A robot's turret turns 170 degrees each way on its base, and this piece ends that travel mechanically if the controller fails. It sits under a flat seat on the turret, 72 mm wide and running from radius 152 to 185, with two M10 threads 24 mm either side of the middle and a 16 mm dowel between them at radius 169, standing 12 mm out. Opposite the seat's middle position, the base carries an upright pin in a 34 mm bush at radius 170, whose top is 31 mm below the seat; the base's casting begins 56 mm below the seat, and inside radius 150 only 27 mm. The blow comes sideways from either direction, and the pin gives way at 31 to 59 kN. The shop needs 600 a year, for use among coolant spray.

The piece has to hang low enough to catch the bush, yet be narrow enough to leave the full travel. I mill it from C45 as a T. The finger is 20 mm wide: with the bush's 17 mm radius, contact comes 27 mm off centre, or 9.1 degrees at radius 170, so the stop acts at 170.9 degrees. It ends 44.45 mm below the seat, which overlaps the bush by 13 mm and clears the base by 11.

The head is 72 × 31.75 × 20 mm. It spreads the screws 48 mm apart against tipping, and a blind 16 mm hole lets the dowel take the shear.

The blow lands about 18 mm below the finger's root. At 31 kN that gives 31,000 × 17.7 / 2117 mm³ = 259 MPa. At 59 kN it would be 493 MPa, above plain C45's yield, so the worst crash may bend the finger slightly. It unscrews for replacement.

The model, in OpenSCAD:

```openscad
/*
The stop for the turret's turning axis, J1.

The origin is on the turret's seat, in the middle of the dowel, 169 mm out from the turret's axis. x points outward and z up.
*/

$fn = 96;
eps = 0.01;

SCREW_CLEARANCE = 11;  // M10
DOWEL_FIT = 0.02;

// ISO 2338. It is pressed so deep into one piece, and slides into the next.
DOWEL_D = 16;
DOWEL_LENGTH = 32;
DOWEL_SUNK = 20;

BLOCK_WIDTH = 72;
STOP_LONG = 31.75;
STOP_HIGH = 44.45;
STOP_THICK = 20;
FINGER_WIDTH = 20;
STOP_BOLTS = [[0, -24], [0, 24]];

// A plate with a finger that hangs from its middle.
module body() {
    rotate([90, 0, 90])
        linear_extrude(STOP_LONG, center = true)
            union() {
                translate([-BLOCK_WIDTH / 2, -STOP_THICK])
                    square([BLOCK_WIDTH, STOP_THICK]);
                translate([-FINGER_WIDTH / 2, -STOP_HIGH])
                    square([FINGER_WIDTH, STOP_HIGH]);
            }
}

module screws() {
    for (spot = STOP_BOLTS)
        translate([spot[0], spot[1], -STOP_THICK - 1])
            cylinder(d = SCREW_CLEARANCE, h = STOP_THICK + 2);
}

// Reamed for a sliding fit, over a deeper drilled hole.
module dowel() {
    r = (DOWEL_D + DOWEL_FIT) / 2;
    depth = DOWEL_LENGTH - DOWEL_SUNK + 0.5;
    drill_r = (DOWEL_D - 0.5) / 2;
    drill_depth = depth + 1;
    point = 140;  // of the drill, in degrees
    tip = drill_r / tan(point / 2);

    rotate_extrude()
        polygon([
            [0, eps],
            [0, -drill_depth - tip],
            [drill_r, -drill_depth],
            [drill_r, -depth],
            [r, -depth],
            [r, eps]
        ]);
}

difference() {
    body();
    screws();
    dowel();
}
```
